A door closer's forearm pivots on this pin in a sheet-steel bracket on the door frame. Heights are from the bracket's underside.

The bracket has two flanges, each 1.5 mm thick: the lower from 0 to 1.5 with a 6.1 mm hole, the upper from 15 to 16.5 with a 7.1 mm hole. Between them turns an acetal bush, bore 7.2 mm and 13 mm high, which must stay free after assembly. The pin goes in from above and has to be secured for good from below, without squeezing the flanges together. There is free space above and below the bracket.

Expect 1,100 N sideways when the door is forced shut, and 200,000 slow swings at normal load. The pin's ends are visible in a living space. 100,000 a year.

For a permanent joint at this volume a shoulder rivet is simplest: cold-headed from C10C wire, soft enough to be rolled over, and zinc plated.

The Ø7 shank runs from the upper flange down to 1.5 mm, where its shoulder stands on the lower flange. Riveting therefore clamps only that flange, and the bush keeps its play. Above, a Ø10 head, 1.4 mm thick, rests on the bracket.

The tail is Ø6 and hollow, 4.6 mm inside, so its thin wall rolls outward into a Ø7.6 rim with little force. The hollow goes 4 mm up from the underside.

Half the load, 550 N, passes through the tail's ring of 11.7 mm², a shear stress of 47 MPa. In bending, even with the load taken at mid-span over 15 mm, the shank sees 1,100 × 15 / 4 / 33.7 = 122 MPa, which the headed wire can carry.

The model, in CadQuery:

```python
"""Shoe pin. A shoulder rivet; origin in the shoe's underside, where its hollow tail is rolled over."""

import cadquery as cq

PIVOT = 7
SHOE_H = 16.5
SHOE_T = 1.5
PIN_TAIL, PIN_HOLLOW, PIN_RIM, PIN_RIM_H = 6, 4.6, 7.6, 0.7
PIN_HEAD, PIN_HEAD_H, PIN_HOLLOW_DEPTH = 10, 1.4, 4

pin = (
    cq.Workplane("XY", origin=(0, 0, -PIN_RIM_H))
    .circle(PIN_RIM / 2).extrude(PIN_RIM_H)
    .faces(">Z").workplane().circle(PIN_TAIL / 2).extrude(SHOE_T)
    .faces(">Z").workplane().circle(PIVOT / 2).extrude(SHOE_H - SHOE_T)
    .faces(">Z").workplane().circle(PIN_HEAD / 2).extrude(PIN_HEAD_H)
    .faces(">Z").edges().chamfer(0.5)
    .faces("<Z").workplane().hole(PIN_HOLLOW, PIN_RIM_H + PIN_HOLLOW_DEPTH)
    .faces("<Z").edges().fillet(0.5)
)

result = pin
```
